Rubbing seal for the end of a rail carriage: it clears chips from the rail and holds grease in.

- Datum: x from rail centre, y up from carriage underside, z outward from the floor of the seal's seat.
- Rail: 15 wide, top at y 10 with 45 degree top corners, two ball grooves a side (radius 1.56, centred 7.29 from the rail's centre at y 5.26 and 9.94), waist 9.8 up to the head's underside at y 5.45, foot flaring at 45 degrees to 15 wide at y 0.
- Seat in the end cap: 21.8 wide, 12.5 high, open at the bottom.
- A cover plate closes the seat at z 1.1. Its opening stands 0.9 off the rail all round, and its front is at z 2.9.
- Side seals end at z 0. Their section lies between y 0.15 and 0.8, from x 6.79 to 9.5; the sealing line must carry on from them.
- Both ends of a carriage together may add only a few newtons of drag, at up to 3 m/s.
- Grease, dust, -10 to +70 °C.
- 120,000 a year.

The lip must follow every groove of the rail and live in grease. Nitrile rubber resists grease, and a shut mould forms lip and base in one piece.

The base is a 0.8 mm sheet, 21.6 × 12.4 mm. A bead 0.6 mm wide and 1.4 mm high runs along its top and sides. The plate presses it down to 1.1 mm, about a fifth, which holds and seals the wiper without fixings.

The lip stands 1.7 mm out from the base. Its inside narrows from 0.25 mm clear of the rail to 0.25 mm of interference at the tip, so only the outer part rubs. The tip is a flat 0.75 mm wide, which keeps mould flash off a fragile edge. Bent aside, the lip's outside stands 0.75 mm from the rail and still clears the plate's 0.9 mm opening.

The legs run down to the underside. A toe on each repeats the side seal's section and carries its line on to the lip.

The part in FreeCAD (millimetres):

```python
"""Wiper."""

import math
import FreeCAD as App
import Part
from FreeCAD import Vector

RAIL_W, RAIL_H, RAIL_WAIST, RAIL_LAND = 15, 14.3, 9.8, 1.2
RAIL_CHIN = 5.45  # the underside of the rail's head
BED_GAP = 4.3
RAIL_TOP = RAIL_H - BED_GAP
RAIL_GAP = 0.25  # between the rail and the end caps
LIP_PRESS, SIDE_PRESS = 0.25, 0.15  # how far the rail bends the lips of wiper and side seal aside
BALL_D = 3
RACE_D = 3.12  # groove radius 0.52 ball diameters
ROW_X, ROW_MID, ROW_RISE = 7.25, 7.6, 2.3
CONTACT = 45
PLAY = 0.1  # a side, where one moulding sits in another
PLATE_GAP = 0.9
WIPER_W = 21.6
WIPER_H = 12.4
WIPER_R = 1
WIPER_T = 0.8
BEAD_W, BEAD_H = 0.6, 1.4  # the plate squeezes the wiper's bead by a fifth
LIP_L, LIP_TIP = 1.7, 0.75
LOWER_BASE_Y = 0.8
SIDE_SEAL_X = 9.5
SIDE_SEAL_T = 0.65
SIDE_SEAL_TIP = 0.3
LOOPS = [(side, level) for side in (1, -1) for level in (1, -1)]


def both_sides(right):
    """The corners of a symmetric outline, from those of its right half."""
    return [*right, *[(-x, y) for x, y in reversed(right)]]


def rows(shift=0):
    """The four rows of loaded balls, shifted outward along their lines of contact."""
    along, up = shift * math.cos(math.radians(CONTACT)), shift * math.sin(math.radians(CONTACT))
    return [(side * (ROW_X + along), ROW_MID + level * (ROW_RISE + up)) for side, level in LOOPS]


RAIL_RACES = rows((RACE_D - BALL_D) / 2)


def rail_section(gap, z):
    """The rail's outline, grown by gap, at height z."""
    half, waist = RAIL_W / 2, RAIL_WAIST / 2
    above, below = ROW_MID + RAIL_LAND / 2, ROW_MID - RAIL_LAND / 2
    corners = [Vector(x, y, z) for x, y in both_sides([
        (half, -BED_GAP), (half, 0), (waist, half - waist), (waist, RAIL_CHIN), (half - below + RAIL_CHIN, RAIL_CHIN),
        (half, below), (half, above), (half - RAIL_TOP + above, RAIL_TOP)])]
    # outward normal of the side that starts at each corner
    normals = []
    for i, corner in enumerate(corners):
        side = corners(i) if False else corners[(i + 1) % len(corners)] - corner
        normals.append(Vector(side.y / side.Length, -side.x / side.Length, 0))
    grown = []
    for i, corner in enumerate(corners):
        before, after = normals[i - 1], normals[i]
        grown.append(corner + (before + after) * (gap / (1 + before.dot(after))))
    return Part.makePolygon(grown + grown[:1])


def rail_room(gap_0, z_0, gap_1, z_1):
    """A tapered room round the rail."""
    room = Part.makeLoft([rail_section(gap_0, z_0), rail_section(gap_1, z_1)], True, True)
    races = [Part.makeCone(RACE_D / 2 - gap_0, RACE_D / 2 - gap_1, z_1 - z_0, Vector(x, y, z_0)) for x, y in RAIL_RACES]
    return room.cut(races)


def wiper_outline(play=0):
    """Its legs run out at the underside, where they meet the side seals."""
    x, y, r = WIPER_W / 2 + play, WIPER_H + play, WIPER_R + play
    mid = r * (1 - math.sqrt(0.5))
    edges = [
        Part.LineSegment(Vector(-x, 0, 0), Vector(x, 0, 0)),
        Part.LineSegment(Vector(x, 0, 0), Vector(x, y - r, 0)),
        Part.Arc(Vector(x, y - r, 0), Vector(x - mid, y - mid, 0), Vector(x - r, y, 0)),
        Part.LineSegment(Vector(x - r, y, 0), Vector(r - x, y, 0)),
        Part.Arc(Vector(r - x, y, 0), Vector(mid - x, y - mid, 0), Vector(-x, y - r, 0)),
        Part.LineSegment(Vector(-x, y - r, 0), Vector(-x, 0, 0)),
    ]
    return Part.Face(Part.Wire([edge.toShape() for edge in edges]))


def side_seal_section():
    """A long lip, which lies lightly on the 45 degree flare of the rail's foot."""
    top, heel, bottom = LOWER_BASE_Y, LOWER_BASE_Y - SIDE_SEAL_TIP, LOWER_BASE_Y - SIDE_SEAL_T
    tip = RAIL_W / 2 - heel - SIDE_PRESS * math.sqrt(2)
    points = [(tip, top), (tip, heel), (RAIL_W / 2 + RAIL_GAP, bottom), (SIDE_SEAL_X, bottom), (SIDE_SEAL_X, top), (tip, top)]
    return Part.Face(Part.makePolygon([Vector(x, y, 0) for x, y in points]))


def wiper_throat():
    """The room inside the wiper's lip; a toe on each side carries the side seal's line of contact on to it."""
    throat = rail_room(LIP_PRESS, 0, -LIP_PRESS, WIPER_T + LIP_L)
    toe = side_seal_section().extrude(Vector(0, 0, WIPER_T + LIP_L))
    return throat.cut([toe, toe.mirror(Vector(0, 0, 0), Vector(1, 0, 0))])


lip = rail_room(PLATE_GAP - PLAY, WIPER_T, LIP_TIP - LIP_PRESS, WIPER_T + LIP_L)
lip = lip.common(wiper_outline().extrude(Vector(0, 0, WIPER_T + LIP_L)))
plate = wiper_outline().extrude(Vector(0, 0, WIPER_T))
bead = wiper_outline().extrude(Vector(0, 0, BEAD_H)).cut(wiper_outline(-BEAD_W).extrude(Vector(0, 0, BEAD_H)))
wiper = plate.fuse([lip, bead]).removeSplitter()
wiper = wiper.cut(wiper_throat())

result = wiper
Part.show(result)
```
